A welding torch hangs beside the last axis of a robot, and this part joins it to the shock sensor on that axis.
- The sensor's end face is flat and 56 mm across, with four M6 threads on a 40 mm circle, 12 mm deep, at 45° to the torch's direction.
- The torch body has a flat seat that faces the robot. Its two M6 threads, 14 mm deep, lie 66 mm from the axis and 16 mm to either side of the centre line.
- Torch and neck weigh about 2.5 kg, and the wire leaves some 480 mm beyond the sensor's face. Any flex here moves the weld.
- The torch is changed with the sensor left on the robot.
- Heat and spatter from the arc.
- One per robot, 1,500 a year.

Stiffness matters more than strength, since the wire end magnifies any tilt. So I use a plain thick plate and no bent bracket: 25 mm of 6061-T6, which also adds little weight at the end of the arm.

The outline runs from an 80 mm round over the sensor to two 8 mm corners beyond the torch's screws. At those screws it is still 67 mm wide.

The four sensor screws sit in pockets 9 mm deep. That leaves 16 mm under the heads, so M6 × 25 screws reach 9 mm into the sensor. The two torch screws come from the robot's side through plain 6.6 mm holes. They can be undone alone, and the holder stays on the sensor.

It is milled from flat bar, outline and holes in one holding, then tumbled.

The part in OpenSCAD (millimetres):

```openscad
// Torch holder.

$fn = 192;
eps = 0.01;

CLEAR_6 = 6.6;

HOLDER = [[0, 0, 40], [24, 80, 8], [-24, 80, 8]];
HOLDER_T = 25;
POCKET_D = 12;
POCKET_DEPTH = 9;

function ring(d, count, start = 0) =
    [for (k = [0 : count - 1]) d / 2 * [cos(start + 360 * k / count), sin(start + 360 * k / count)]];

function grid(us, vs) = [for (u = us, v = vs) [u, v]];

HOLDER_SCREWS = ring(40, 4, 45);
TORCH_SCREWS = grid([-16, 16], [66]);

// The face inside a band drawn taut round circles (u, v, radius).
module outline(circles) {
    hull()
        for (c = circles)
            translate([c[0], c[1]])
                circle(r = c[2]);
}

module pocket(d, depth, at) {
    for (p = at)
        translate([p[0], p[1], HOLDER_T - depth])
            cylinder(d = d, h = depth + eps);
}

module drilled(d, at) {
    for (p = at)
        translate([p[0], p[1], -eps])
            cylinder(d = d, h = HOLDER_T + 2 * eps);
}

difference() {
    linear_extrude(HOLDER_T)
        outline(HOLDER);
    pocket(POCKET_D, POCKET_DEPTH, HOLDER_SCREWS);
    drilled(CLEAR_6, concat(HOLDER_SCREWS, TORCH_SCREWS));
}
```
